- Black mask behind a toy robot's smoked visor. It outlines two blue eyes and a red smile and keeps their light apart.
- Datum: floor under the toy's centre; y back, z up, mm. Balls are centred on (0, 81, 93).
- Visor's back: radius 113.5. Head's seat: radius 112.2, oval, 83.4 wide, z = 73.8 to 126.1. Head window: 62 x 39 about z = 99.
- Visor pegs, 2.3 thick, at (±39.8, 91) and (±37.6, 112).
- Lenses, bonded from behind: eye ovals 17.2 x 24.6 at (±20, 103.8); mouth 19 x 7.4 at (0, 85.1).
- Their raised figures: an eye ring 15.2 x 22.6, 2 wide, split by a level 1.8 gap, round an 8.2 x 12.2 pupil; a smile 16.6 wide.
- Lamp board: front at y = -18.5, 2.3 x 6 tapping screws at (0, 95) and (0, 112).
- 100,000 a year.

Visor and head leave 1.3 mm between them, so the mask is a curved plate 1.2 mm thick. I mould it in black ABS, which stops the light without paint.

The openings follow the lens figures with 0.08 mm play. The level gap in each eye's ring matters here: it leaves two bridges that carry the black band round the pupil. A closed ring would cut that band loose.

Behind each lens a tunnel runs back to the lamp board. Without the tunnels, blue light would reach the mouth. Their walls are 1.1 mm at the board, and the inside narrows by 1 degree toward the face, so one core forms all three and the lenses drop in from the back. They also stay inside the head's window.

Two bosses with 1.85 mm pilot holes carry the board at the tunnels' ends. Notches, open to the outer edge, let the visor's pegs through.

The model, in CadQuery:

```python
"""Light baffle."""

import math
import cadquery as cq

DRAFT = 1
RIB_DRAFT = 0.5
PILOT = 1.85
BOSS = 4.6
FACE_R, FACE_Y, FACE_Z = 115, -34, 93  # the face is a sphere with its tip here
VISOR = (41.6, 73.9, 126, 96, 3.2, 4.2)  # half width, bottom, top, widest line, fullness above and below
VISOR_T = 1.5
BAFFLE_T = 1.2
FACE_GAP = 0.05
VISOR_PEGS = [(-39.8, 91), (39.8, 91), (-37.6, 112), (37.6, 112)]
PEG = 2.2
PEG_SLOT = 8  # long enough to run out past the edge
EYE_X, EYE_Z, EYE_BREAK = 20, 103.8, 1.8
EYE_RING, EYE_BAND, PUPIL = (7.6, 11.3), 2, (4.1, 6.1)
MOUTH_W, MOUTH_TIP, MOUTH_TOP, MOUTH_LOW = 16.6, 87.6, 86, 82.6
MOUTH_ROOM = (19, 7.4, 85.1)  # width, height, middle
LENS_RIM = 1
TUNNEL_WALL = 1.1
LAMP_Y = -18.5
LAMP_SCREWS = [(0, 112), (0, 95)]
BAFFLE_R = FACE_R - VISOR_T - FACE_GAP


def across(y):
    """A workplane with x and z as its axes; a positive extrusion runs toward the face."""
    return cq.Workplane("XZ", origin=(0, y, 0))


def oval(half, low, high, mid, above, below, count=48):
    """Points (x, z) round a full oval, from the chin on."""
    points = []
    for k in range(count):
        c, s = math.sin(2 * math.pi * k / count), -math.cos(2 * math.pi * k / count)
        n, rise = (above, high - mid) if s > 0 else (below, mid - low)
        r = (abs(c) ** n + abs(s) ** n) ** (-1 / n)
        points.append((half * r * c, mid + rise * r * s))
    return points


def oval_plate(sizes, grow, y0, y1):
    """A smooth oval as two mirrored halves, which meet at the chin and the crown, drawn out between two depths."""
    low_half, low, high, *rest = sizes
    points = oval(low_half + grow, low - grow, high + grow, *rest)
    half = len(points) // 2
    chin, crown = (points[1][0], 0), (points[half + 1][0], 0)
    steps = list(range(half + 1))
    return (
        across(y0)
        .spline(points[: half + 1], tangents=[chin, crown], parameters=steps, scale=False)
        .spline(points[half:] + points[:1], tangents=[crown, chin], parameters=steps, scale=False)
        .wire()
        .extrude(y0 - y1)
    )


def face_ball(radius):
    """A ball about the face's centre."""
    return cq.Workplane(cq.Plane((0, FACE_Y + FACE_R, FACE_Z), (0, 1, 0), (0, 0, 1))).sphere(radius)


def eye_figures(grow=0):
    """The lit faces of the eyes: two arcs and the pupil for each."""
    return (
        cq.Sketch()
        .push([(-EYE_X, EYE_Z), (EYE_X, EYE_Z)])
        .ellipse(EYE_RING[0] + grow, EYE_RING[1] + grow)
        .ellipse(EYE_RING[0] - EYE_BAND - grow, EYE_RING[1] - EYE_BAND - grow, mode="s")
        .rect(3 * EYE_RING[0], EYE_BREAK - 2 * grow, mode="s")
        .ellipse(PUPIL[0] + grow, PUPIL[1] + grow)
        .reset()
    )


def mouth_figure(plane, grow=0):
    x = MOUTH_W / 2 + grow
    return (
        plane.moveTo(-x, MOUTH_TIP + grow)
        .threePointArc((0, MOUTH_TOP + grow), (x, MOUTH_TIP + grow))
        .lineTo(x, MOUTH_TIP - 1 - 2 * grow)
        .threePointArc((0, MOUTH_LOW - grow), (-x, MOUTH_TIP - 1 - 2 * grow))
        .close()
    )


def eye_room(grow=0):
    return (
        cq.Sketch()
        .push([(EYE_X, EYE_Z)])
        .ellipse(EYE_RING[0] + LENS_RIM + grow, EYE_RING[1] + LENS_RIM + grow)
        .reset()
    )


def mouth_room(grow=0):
    width, height, middle = MOUTH_ROOM
    return (
        cq.Sketch()
        .push([(0, middle)])
        .rect(width + 2 * grow, height + 2 * grow)
        .reset()
        .vertices()
        .fillet(2 + grow)
        .reset()
    )


def tunnel(room, near, far):
    return (
        across(LAMP_Y)
        .placeSketch(room(near), room(far).moved(cq.Location((0, 0, 14))))
        .loft(ruled=True)
    )


def tunnels(near, far):
    """Both eyes and the mouth."""
    return tunnel(eye_room, near, far).mirror("YZ", union=True).union(tunnel(mouth_room, near, far))


play, flare = 0.32, 14 * math.tan(math.radians(DRAFT))

baffle = (
    oval_plate(VISOR, -0.1, FACE_Y - 1, 0)
    .intersect(face_ball(BAFFLE_R))
    .cut(face_ball(BAFFLE_R - BAFFLE_T))
)

# a light tunnel for each lens, and the lamp board's bosses
bosses = across(LAMP_Y).pushPoints(LAMP_SCREWS).circle(BOSS / 2).extrude(14, taper=-RIB_DRAFT)
inside = (
    tunnels(play + TUNNEL_WALL, play + TUNNEL_WALL + flare)
    .cut(tunnels(play, play - flare))
    .union(bosses)
    .intersect(face_ball(BAFFLE_R - BAFFLE_T / 2))
)
baffle = baffle.union(inside)

eyes = across(FACE_Y).placeSketch(eye_figures(0.08)).extrude(FACE_Y + 24)
mouth = mouth_figure(across(FACE_Y), 0.08).extrude(FACE_Y + 24)
baffle = baffle.cut(eyes).cut(mouth)

pegs = (
    across(-20)
    .pushPoints([(x + math.copysign(PEG_SLOT / 2 - PEG / 2 - 0.1, x), z) for x, z in VISOR_PEGS])
    .rect(PEG_SLOT, PEG + 0.2)
    .extrude(12)
    .edges("|Y")
    .fillet(1.1)
)
pilots = across(LAMP_Y).pushPoints(LAMP_SCREWS).circle(PILOT / 2).extrude(10.5, taper=RIB_DRAFT)
baffle = baffle.cut(pegs).cut(pilots)

result = baffle
```
